Reagent jars stand in a row at 64.4 mm between centres and are slid along the bench together, yet any jar must lift straight out. Design the piece that ties two neighbours. Measure from the point on the bench midway between them. Each jar offers a recess, open below, whose floor is 5.3 away at the bench and 5.0 away at 36 high, where the recess ends. At its floor it is 18.5 wide at the bench and 14.7 at the top, with flanks undercut by 30°; over the lowest 4 it is 25 wide. Above that a rib 5 to 6.2 wide stands in its middle, with its face 3.6 to 2.8 from the midplane. Dragging six full jars by the end one pulls with about 4 N. Spilt alcohol and xylene will reach the piece. Yearly need: 50,000.

Since any jar must lift out, the link stays loose: it stands on the bench and each jar drops over one end. Two rails run from jar to jar, with 30° dovetails at both ends and 0.15 of play. They taper with the recess, so a jar is free as soon as it rises, and the same taper is the mould's draft.

At 34 high the rails end 2 below the recess's roof, so the jar stands on its own feet and not on the link. A web 1.7 thick at the bottom joins the rails. The channels either side of it are 12 wide at the foot and 8.4 at the top, and clear the jar's rib. A foot 24 wide and 2 thick steadies the link and fits the wide part of the recess.

Acetal bears the spills, and 4 N is little for rails this tall. A two-part mould without side cores makes it, with the core rising through the foot.

CAD program (CadQuery, mm):

```python
"""Link. Two rails, dovetailed at both ends, and a web on a foot; each jar is lowered over one end. Drawn about the middle of its underside."""

from math import radians, tan
import cadquery as cq

WALL = 1.7
DRAFT = 0.5
EDGE_R = 0.6
SLOPE = tan(radians(DRAFT))
RIM_W = 64
FOOT_R = 1
RECESS_X = 26.9
RECESS_H = 36.3
RECESS_FOOT_W = 18.5
RECESS_TOP_W = 14.7
STEP_W = 25
DOVETAIL = 30
JAR_PITCH, LINK_H, LINK_PLAY, LINK_WALL, HOOK, TIP_R, LINK_LEAD = RIM_W + 0.4, 34, 0.15, 2, 2.2, 0.25, 0.2
UNDERCUT = tan(radians(DOVETAIL))
LINK_REACH = JAR_PITCH / 2 - RECESS_X - LINK_PLAY


def dovetail(z):
    """The x, measured from the jar's middle and not the link's, and the half width of the jar's right recess floor at this height."""
    return RECESS_X + z * SLOPE, (RECESS_FOOT_W + (RECESS_TOP_W - RECESS_FOOT_W) * z / RECESS_H) / 2


def link_channel():
    """The right channel between the link's rails, which passes the recess's middle rib."""
    sections = []
    for z in (0, LINK_H):
        x, half = dovetail(z)
        web, end = WALL / 2 + z * SLOPE, JAR_PITCH / 2 - x
        section = (
            cq.Sketch()
            .push([((web + end) / 2, 0)])
            .rect(end - web, 2 * (half - HOOK * UNDERCUT - LINK_WALL))
        )
        sections.append(section.moved(cq.Location((0, 0, z))))
    return (
        cq.Workplane("XY")
        .placeSketch(*sections)
        .loft(ruled=True)
        .edges()
        .filter(lambda e: e.Length() > LINK_H - 1)
        .sort(lambda e: e.Center().x)[:2]
        .fillet(EDGE_R)
    )


def link_section(z):
    """The link's outline at this height, with a hook at each corner."""
    x, half = dovetail(z)
    reach, tip = JAR_PITCH / 2 - x - LINK_PLAY, half - LINK_PLAY * (1 + UNDERCUT)
    neck, waist = reach - HOOK, tip - HOOK * UNDERCUT
    return (
        cq.Sketch()
        .polygon([
            (reach, -tip), (reach, tip), (neck, waist), (-neck, waist),
            (-reach, tip), (-reach, -tip), (-neck, -waist), (neck, -waist),
            (reach, -tip),
        ])
        .vertices(">Y or <Y")
        .fillet(TIP_R)
        .moved(cq.Location((0, 0, z)))
    )


link = (
    cq.Workplane("XY")
    .placeSketch(link_section(0), link_section(LINK_H))
    .loft(ruled=True)
    .faces(">Z")
    .edges()
    .chamfer(LINK_LEAD)
)

foot = (
    cq.Workplane("XY")
    .placeSketch(cq.Sketch().rect(2 * LINK_REACH, STEP_W - 1).vertices().fillet(FOOT_R))
    .extrude(LINK_WALL, taper=DRAFT)
)

channel = link_channel()
result = link.union(foot).cut(channel).cut(channel.mirror("YZ"))
```
